- Holds a camera and its processor board inside the plastic pod of a robotic mower, and carries off the processor's heat.
- Datum: the plane of three pod bosses that face down, z = 0; x runs backward, y across.
- Bosses for 2.9 mm screws: (16, ±24) and (101, 0).
- Camera: back 26 x 32 mm, 18 g, two M3 screws 25 mm apart across the mower. It looks forward and 15 degrees down. Its back lies in a plane through x = 0, z = 0, with its centre 15 mm down that plane. A flat cable leaves the middle of its back.
- Board: hangs with its upper face at z = -5 on four M3 screws at (58 ± 30, ±25). A soft 3.5 mm heat pad, 30 mm square, lies on its middle.
- Room: 80 mm wide, 120 mm long, 32 mm deep over the front 45 mm. Behind that the mower's deck rises from below, and leaves 16 mm at the middle of the back.
- No stray light into the lens; vibration from mowing.
- 30,000 a year.

One piece has to set the camera's angle and conduct heat, so it is 2 mm aluminium sheet, which a plastic bracket can't match for heat. At this volume it is pierced and sheared from strip, then bent once.

The plate is 109 x 64 mm and screws flat against the three bosses. Its front turns down through 105 degrees into a 28 mm flange, and that single bend sets the 15 degree view. The inside radius is 2 mm.

The plate's underside lies at z = -2, so the board is 3 mm away and squeezes the 3.5 mm pad by half a millimetre. The heat then spreads over the whole plate.

Holes of 4.2 mm take clinched standoffs for the board and clinched nuts for the camera, so nobody has to hold a nut inside the pod. A 14 x 4 mm slot behind the camera passes its flat cable. Black anodising keeps glare out of the lens.

The part in FreeCAD (millimetres):

```python
"""Camera bracket. Carries the camera on its flange, looking down at the grass, and spreads the vision processor's heat.

The origin is the mower's, on the ground under its drive axle: the brief's x = 0 and z = 0 lie here at x = -331 and z = 222.
"""

import math
import FreeCAD as App
import Part
from FreeCAD import Vector

STANDOFF_D = 4.2
CAMERA_TILT = 15
CAMERA_DOWN = 15
CAMERA_SCREWS = 12.5
CAMERA_SLOT = (14, 4)
BRACKET_Z, BRACKET_THICK, BRACKET_FRONT, BRACKET_BACK, BRACKET_WIDTH = 220, 2, -331, -222, 64
BRACKET_FLANGE, BRACKET_RADIUS = 28, 2
BRACKET_SCREWS = [(-315, -24), (-315, 24), (-230, 0)]
VISION_X = -273
VISION_HOLES = (30, 25)
CLEAR_SMALL = 3.2


def both(points):
    """Each place and its twin on the other side."""
    return [(x, side * y) for x, y in points for side in (-1, 1)]


def direction(degrees):
    """A unit vector in the side view, turned up from +x."""
    a = math.radians(degrees)
    return Vector(math.cos(a), 0, math.sin(a))


BRACKET_BEND = 90 + CAMERA_TILT
VISION_SCREWS = both([(VISION_X + way * VISION_HOLES[0], VISION_HOLES[1]) for way in (-1, 1)])

top = BRACKET_Z + BRACKET_THICK
side = Vector(0, -BRACKET_WIDTH / 2, 0)
corner = Vector(BRACKET_FRONT, 0, top)  # where the outer faces would meet
inward = direction(CAMERA_TILT)  # through the flange, against the camera's view
up = direction(90 + CAMERA_TILT)  # along the flange

# Side view of the bent strip; both bend radii share one centre
outer_radius = BRACKET_RADIUS + BRACKET_THICK
reach = outer_radius * math.tan(math.radians(BRACKET_BEND / 2))
centre = corner + Vector(reach, 0, -outer_radius)
angles = (90, 90 + BRACKET_BEND / 2, 90 + BRACKET_BEND)
outer = [centre + direction(a) * outer_radius + side for a in angles]
inner = [centre + direction(a) * BRACKET_RADIUS + side for a in angles]
back_top = Vector(BRACKET_BACK, 0, top) + side
back_bottom = Vector(BRACKET_BACK, 0, BRACKET_Z) + side
tip_outer = corner - up * BRACKET_FLANGE + side
tip_inner = tip_outer + inward * BRACKET_THICK

profile = Part.Wire([
    Part.LineSegment(back_top, outer[0]).toShape(),
    Part.Arc(*outer).toShape(),
    Part.LineSegment(outer[2], tip_outer).toShape(),
    Part.LineSegment(tip_outer, tip_inner).toShape(),
    Part.LineSegment(tip_inner, inner[2]).toShape(),
    Part.Arc(*inner[::-1]).toShape(),
    Part.LineSegment(inner[0], back_bottom).toShape(),
    Part.LineSegment(back_bottom, back_top).toShape(),
])
bracket = Part.Face(profile).extrude(Vector(0, BRACKET_WIDTH, 0))

# Screw holes in the plate
holes = [Part.makeCylinder(CLEAR_SMALL / 2, 3, Vector(x, y, top - 3)) for x, y in BRACKET_SCREWS]
holes += [Part.makeCylinder(STANDOFF_D / 2, 3, Vector(x, y, top - 3)) for x, y in VISION_SCREWS]

# Camera slot and screw holes, cut square through the flange from 1 mm outside it
seat = corner - up * CAMERA_DOWN - inward
depth = BRACKET_THICK + 2
for y in (-CAMERA_SCREWS, CAMERA_SCREWS):
    holes.append(Part.makeCylinder(STANDOFF_D / 2, depth, seat + Vector(0, y, 0), inward))

r = CAMERA_SLOT[1] / 2
end = Vector(0, CAMERA_SLOT[0] / 2, 0)
straight = Vector(0, CAMERA_SLOT[0] / 2 - r, 0)
a, b = seat + straight + up * r, seat + straight - up * r
c, d = seat - straight - up * r, seat - straight + up * r
slot = Part.Wire([
    Part.Arc(a, seat + end, b).toShape(),
    Part.LineSegment(b, c).toShape(),
    Part.Arc(c, seat - end, d).toShape(),
    Part.LineSegment(d, a).toShape(),
])
holes.append(Part.Face(slot).extrude(inward * depth))

result = bracket.cut(holes)
Part.show(result)
```
